- All nine keys of a toy remote: two paw prints of four keys each, and one oval key between them.
- Datum: the board's top face, and the middle of the remote.
- The remote's panel lies 2.1 mm above the board and is 1.5 mm thick. Its openings leave 0.2 mm round each key.
- Paw pads, 12 by 9 mm, lie 16.7 mm to each side and 4.6 mm toward the user. Toes, 5.4 by 7.4 mm, lie at -7.5, 0 and +7.5 mm from each pad's middle line, 2.8, 6 and 2.8 mm away from the user; the outer two lean outward by 35°. The oval, 10.4 by 7.8 mm, lies 8.6 mm toward the user.
- The board ends 13.5 mm toward the user.
- Under each key the board has an open gold comb, to be bridged by a conductive pill 3.5 mm across and 0.5 mm thick.
- Small children press it, with sticky fingers.
- 100,000 a year.

Nine separate caps and springs would mean nine gaps for dirt and nine pieces to lose. One silicone mat gives keys, springs and seal together. It is pressed and cured in a shut mould, with a carbon pill laid under each stem, so the pills are bonded in.

The mat is 2.1 mm thick and fills the space between board and panel, which clamp it without screws. Round each key it is thinned to a web 0.35 mm thick and 0.8 mm wide, which bends when pressed and lifts the key again. The pill hangs 0.4 mm above its comb, and that is the whole travel. I choose 40 Shore A; the force and feel are to be tried on samples.

The keys stand 2.8 mm above the mat, so 1.3 mm shows above the panel, and their top edges are rounded by 0.6 mm. The mat measures 59 by 26 mm, with rounded corners and a notch 9 mm wide in its far edge.

Webs 1.1 mm wide would leave only 0.2 mm of wall between each pad's hollow and its middle toe's, too thin to mould soundly or to carry the webs. At 0.8 mm they leave 0.8 mm, and at 0.35 mm thick they are nearly as stiff as 1.1 mm webs of 0.5 mm. A notch 11 mm wide would still cut 0.2 mm into the hollows under the two toes beside it, and their webs would end there in a free edge, without rim or seal. At 9 mm it leaves them 0.8 mm of rim. Every rim and wall is now at least 0.7 mm wide.

The narrowest rim, 0.7 mm, lies in front of the oval, whose hollow reaches 13.3 mm toward the user. On a board that ends at 13.5 mm, only 0.2 mm of that rim is carried. I ask the board's designer for 0.5 mm more, so that the board reaches 14 mm, as the mat does. Until it does, that rim isn't properly clamped.

The hollows also need a way out for their air, which a full press would otherwise squeeze by about a fifth, making the keys stiff or holding them down. Grooves 1 mm wide and 0.3 mm deep in the mat's underside join the hollows and lead to the notch, which is open to the inside of the remote.

The part in build123d (millimetres):

```python
"""Keypad. Each key stands on a thin web; its stem is moulded on to a carbon pill, which bridges a comb on the board."""

import math
from build123d import *

def tan(degrees):
    return math.tan(math.radians(degrees))


DRAFT = 0.75
BOARD_T = 1.2
PANEL_Z = 9.5
PANEL_T = 1.5
KEY_TOP = 10.8
PILL = (3.5, 0.5)
KEY_WEB, KEY_TRAVEL = (0.8, 0.35), 0.4  # width and thickness, in silicone of 40 Shore A
VENT = (1, 0.3)  # width and depth of the grooves that let air out of the hollows
PAW_X, PAW_PAD, PAW_TOES, TOE, DANCE_KEY = 16.7, (-4.6, 12, 9), ((-7.5, 2.8, 35), (0, 6, 0), (7.5, 2.8, -35)), (2.7, 3.7), (-8.6, 5.2, 3.9)
REMOTE_BOARD_Z = 4.7


def at(place, z=0, turn=0):
    return Pos(*place, z) * Rot(0, 0, turn)


def peg(place, root, tip, d, draft=DRAFT):
    """A boss, pin or hole along z that is d across at its tip and widens to its root."""
    height, base = abs(tip - root), Plane((*place, root), z_dir=(0, 0, tip - root))
    return Solid.make_cone(d / 2 + height * tan(draft), d / 2, height, base) if draft else Solid.make_cylinder(d / 2, height, base)


def bore(place, z0, z1, d):
    return peg(place, z0, z1, d, 0)


def closed_curve(points):
    """Smooth through the points."""
    way = (Vector(*points[1]) - Vector(*points[-1])).normalized()
    return Face(Wire(Edge.make_spline([Vector(*p) for p in (*points, points[0])], tangents=[way, way], scale=False)))


KEYS = [*((side * PAW_X + x, y) for side in (-1, 1) for x, y, _ in (*PAW_TOES, (0, PAW_PAD[0], 0))), (0, DANCE_KEY[0])]
KEYPAD_T = PANEL_Z - PANEL_T - REMOTE_BOARD_Z - BOARD_T


def key_outlines(more=0):
    """Two paw prints of four keys, and the oval key between them."""
    y, wide, high = PAW_PAD
    with BuildSketch() as keys:
        for side in (-1, 1):
            pad = [(0, 0.5), (0.27, 0.27), (0.5, -0.2), (0.3, -0.47), (0, -0.42), (-0.3, -0.47), (-0.5, -0.2), (-0.27, 0.27)]
            add(closed_curve([(side * PAW_X + u * (wide + 2 * more), y + v * (high + 2 * more)) for u, v in pad]))
            with Locations(*(at((side * PAW_X + u, v), 0, turn) for u, v, turn in PAW_TOES)):
                Ellipse(TOE[0] + more, TOE[1] + more)
        with Locations((0, DANCE_KEY[0])):
            Ellipse(DANCE_KEY[1] + more, DANCE_KEY[2] + more)
    return keys.sketch


with BuildPart() as pad:
    with BuildSketch() as mat:
        with Locations((0, -1)):
            Rectangle(59, 26)
        for y, radius in ((-14, 13), (12, 9)):
            fillet([corner for corner in mat.vertices() if (abs(corner.X), corner.Y) == (29.5, y)], radius)
        with Locations((0, 9)):
            RectangleRounded(9, 22, 2, mode=Mode.SUBTRACT)
    extrude(amount=KEYPAD_T)
    # One groove joins all toes to the notch; three more join the pads to their middle toes, and the oval to the notch
    with BuildSketch():
        with Locations((0, PAW_TOES[0][1])):
            Rectangle(2 * (PAW_X + PAW_TOES[2][0]), VENT[0])
        with Locations(*((x, (PAW_TOES[0][1] + DANCE_KEY[0]) / 2) for x in (-PAW_X, 0, PAW_X))):
            Rectangle(VENT[0], PAW_TOES[0][1] - DANCE_KEY[0])
    extrude(amount=VENT[1], mode=Mode.SUBTRACT)
    extrude(key_outlines(KEY_WEB[0]), amount=KEYPAD_T - KEY_WEB[1], dir=(0, 0, 1), mode=Mode.SUBTRACT)
    extrude(Pos(0, 0, KEYPAD_T) * key_outlines(), amount=KEY_TOP - PANEL_Z + PANEL_T, dir=(0, 0, 1))
    fillet(pad.edges().group_by(Axis.Z)[-1], 0.6)
    add([bore(place, KEY_TRAVEL + PILL[1], KEYPAD_T, PILL[0]) for place in KEYS])

result = pad.part
```
